Three small geared motors in a wafer grinder turn cleaning tools: a dressing stone, a disc brush and a bar brush. One design of carrier has to fit all three. Distances are from the motor's flange.

- Shaft: 8 mm diameter, ending at 25 mm, with a flat 0.5 mm deep from 8 mm to the end.
- Tools: flat backs at 42 mm, glued to the carrier. The stone is a ring of 150 mm with a 90 mm bore, the disc brush is 150 mm across, the bar brush 304 × 40 mm.
- Stone and disc brush run side by side, with axes 152 mm apart.
- At one motor a fixed collar with a 30 mm bore surrounds the shaft up to 14 mm. There a key can come in only from the side, at 19 mm.
- 300 rpm, 4 N·m at peak; up to 75 N along the axis.
- Wet with water and slurry.
- 90 a year.

All three tools have flat backs at the same distance, so one turned disc with a hub serves them. It is 6061 aluminium, anodised against the wet.

The face is 150 mm across, which backs the stone and the disc brush fully and leaves 2 mm between neighbours. The disc is 6 mm thick at the rim and 10 mm at the hub, where the push on the tool bends it most.

The hub is 24 mm in diameter and begins at 12 mm. It therefore dips 2 mm into the fixed collar, with 3 mm of air all round. Its 8.02 mm bore is blind: 14 mm of solid metal keeps slurry from reaching the shaft through the face.

An M4 set screw bears on the shaft's flat. It sits at 19 mm, above the collar and in line with the key. The hub's wall is 8 mm thick there, so an 8 mm screw doesn't stand out of it.

The model, in CadQuery:

```python
"""Scrub disc. Carries a brush or the stone. Origin: the motor's flange."""

import cadquery as cq

EDGE = 0.5
BRUSH_MOTOR_SHAFT = 8
DISC_D = 150
DISC_SET_Z = 19

plate = (
    cq.Workplane("XZ")
    .polyline([(0, 12), (12, 12), (12, 32), (DISC_D / 2, 36), (DISC_D / 2, 42), (0, 42)])
    .close()
    .revolve(360, (0, 0, 0), (0, 1, 0))
    .faces("<Z").edges().chamfer(EDGE)
    .edges(cq.selectors.NearestToPointSelector((0, 0, 32))).fillet(3)
)

shaft_bore = cq.Workplane("XY", origin=(0, 0, 12)).circle((BRUSH_MOTOR_SHAFT + 0.02) / 2).extrude(16)
set_screw_hole = cq.Workplane("YZ", origin=(0, 0, DISC_SET_Z)).circle(4 / 2).extrude(12)

result = plate.cut(shaft_bore).cut(set_screw_hole)
```
